- Carries a 3.4 kg wire feeder behind the elbow of a welding robot, with its wire outlet on the forearm's roll axis.
- Datum: the roll axis where it meets the elbow's rear face; x forward, y left, z up.
- Elbow: flat rear face, four M8 threads on a 110 mm circle at 45°. The 14 mm torch cable and five leads enter its mouth along the axis.
- Feeder: hangs on the inner side of a plane at y 64, with an insulating pad between. Four M8 screws at x −162 and −72, z ±30, in insulating bushes of 12 mm outside diameter. Its motor, 60 mm across and live, passes outward through that plane at x −117, z 0.
- A grommet for the five leads needs a 35 mm hole in a 5 mm panel, in the same plane at x −40, z 0.
- Load: feeder weight at 3 g, about 100 N, in any direction.
- Spatter. 1,500 a year.

Two faces at right angles, one on the elbow and one beside the feeder, make this an angle with a single bend. It is 5 mm S235, as the grommet asks, laser cut, bent at 5 mm inside radius, and painted black.

It is 104 mm high. The leg on the elbow has four 9 mm holes and a 56 mm opening on the axis, which passes cable and leads with room to move. The long leg runs back to x −180 and carries all four feeder screws.

The feeder is live, so the holes for its bushes are 12.3 mm, and the motor passes a 70 mm hole with 5 mm of air all round.

The worst load pushes sideways on the long leg. At the grommet hole 69 mm of width is left: 100 N × 77 mm on 69 × 5²/6 = 288 mm³ gives 27 MPa. At the nearest elbow screws 86 mm is left, and 100 N × 117 mm gives 33 MPa.

CAD program (build123d, mm):

```python
"""Feeder bracket. The origin is on the elbow joint's axis; the brief's datum lies at x 72, y 0, z 230."""

import math
from collections import namedtuple
from build123d import *

def polar(radius, angle, centre=(0, 0)):
    return (centre[0] + radius * math.cos(math.radians(angle)), centre[1] + radius * math.sin(math.radians(angle)))


def ring(diameter, count, start=0, centre=(0, 0)):
    return [polar(diameter / 2, start + 360 * k / count, centre) for k in range(count)]


def grid(firsts, seconds, centre=(0, 0)):
    return [(centre[0] + a, centre[1] + b) for a in firsts for b in seconds]


def disc(centre, radius):
    """A circle, written like a rounded rectangle: from, to, from, to, corner radius."""
    return (centre[0] - radius, centre[0] + radius, centre[1] - radius, centre[1] + radius, radius)


class Side(namedtuple("Side", "way level")):
    """A face square to an axis: the way it looks and its coordinate. Points on it are the other two coordinates."""

    def under(self, depth):
        return Side(self.way, self.level - depth if self.way[0] == "+" else self.level + depth)

    def back(self):
        return Side({"+": "-", "-": "+"}[self.way[0]] + self.way[1], self.level)

    def point(self, on):
        k = "XYZ".index(self.way[1])
        return Vector(*on[:k], self.level, *on[k:])

    def plane(self, on=(0, 0), angle=0):
        origin = self.point(on)
        return Plane(origin, self.point(polar(1, angle, on)) - origin, origin - self.under(1).point(on))

    def at(self, on=(0, 0), angle=0):
        return self.plane(on, angle).location


RISE = 230  # from the elbow joint's axis up to the roll axis
SPINDLE = (0, RISE)
Thread = namedtuple("Thread", "pitch clearance counterbore head key")
METRIC = {3: Thread(0.5, 3.4, 6.5, 5.5, 2.5), 4: Thread(0.7, 4.5, 8, 7, 3), 5: Thread(0.8, 5.5, 10, 8.5, 4),
          6: Thread(1, 6.6, 11, 10, 5), 8: Thread(1.25, 9, 14, 13, 6), 10: Thread(1.5, 11, 17.5, 16, 8),
          12: Thread(1.75, 13.5, 20, 18, 10)}
Race = namedtuple("Race", "bore outer width")
BRACKET_THICK, BRACKET_BEND = 5, 5
CASE_BACK = Side("-X", 72)
LEAD_HOLE = (32, RISE)
LEAD_WINDOW = disc(LEAD_HOLE, 17.5)  # its grommet grips the leads before they twist with the forearm's roll
FEEDER_SEAT, FEEDER_X, FEEDER_HALF = Side("+Y", 60), (-108, 20), 52
FEEDER_PAD = 4
FEEDER_BUSH = Race(8.2, 12, 8.5)
BRACKET_SEAT = FEEDER_SEAT.under(-FEEDER_PAD)
MOUNT_SCREWS, FEEDER_SCREWS = ring(110, 4, 45, SPINDLE), grid((-90, 0), (-30, 30), (0, RISE))
FEEDER_MOTOR = (-45, RISE)


def outline(side, points, radius=0):
    """A polygon on a side, with one corner radius or a list of them."""
    plane = side.plane()
    local = [plane.to_local_coords(side.point(p)) for p in points]
    if sum(a.cross(b).Z for a, b in zip(local, local[1:] + local[:1])) < 0:
        return outline(side, points[::-1], radius[::-1] if isinstance(radius, list) else radius)
    with BuildSketch(plane) as sketch:
        Polygon(*[(p.X, p.Y) for p in local], align=None)
        for corner, size in zip(local, radius if isinstance(radius, list) else [radius] * len(local)):
            if size:
                fillet(vertices().sort_by_distance(corner)[0], size)
    return sketch.sketch


def patches(side, areas):
    """Rounded rectangles and circles on a side, run together."""
    plane = side.plane()
    with BuildSketch(plane) as sketch:
        for a0, a1, b0, b1, radius in areas:
            with Locations(plane.to_local_coords(side.point(((a0 + a1) / 2, (b0 + b1) / 2)))):
                if math.isclose(a1 - a0, 2 * radius) and math.isclose(b1 - b0, 2 * radius):
                    Circle(radius)
                elif math.isclose(a1 - a0, 2 * radius):
                    SlotOverall(b1 - b0, a1 - a0, rotation=90)
                elif math.isclose(b1 - b0, 2 * radius):
                    SlotOverall(a1 - a0, b1 - b0)
                else:
                    RectangleRounded(a1 - a0, b1 - b0, radius)
    return sketch.sketch


def cut_out(side, areas, thickness):
    """Openings that the laser cuts with the outline."""
    extrude(patches(side, areas), amount=thickness, dir=-side.plane().z_dir, mode=Mode.SUBTRACT)


def holes(points, size):
    return [disc(p, METRIC[size].clearance / 2) for p in points]


x, y, t = CASE_BACK.level, BRACKET_SEAT.level, BRACKET_THICK
with BuildPart() as bracket:
    angle = [(x, -FEEDER_HALF), (x, y + t), (FEEDER_X[0], y + t), (FEEDER_X[0], y), (x - t, y), (x - t, -FEEDER_HALF)]
    extrude(outline(Side("+Z", RISE - FEEDER_HALF), angle, [0, BRACKET_BEND + t, 0, 0, BRACKET_BEND, 0]), amount=2 * FEEDER_HALF)
    cut_out(CASE_BACK.under(-t), [disc(SPINDLE, 28), *holes(MOUNT_SCREWS, 8)], t)
    cut_out(BRACKET_SEAT.under(-t), [disc(FEEDER_MOTOR, 35), LEAD_WINDOW, *[disc(p, FEEDER_BUSH.outer / 2 + 0.15) for p in FEEDER_SCREWS]], t)

result = bracket.part
```
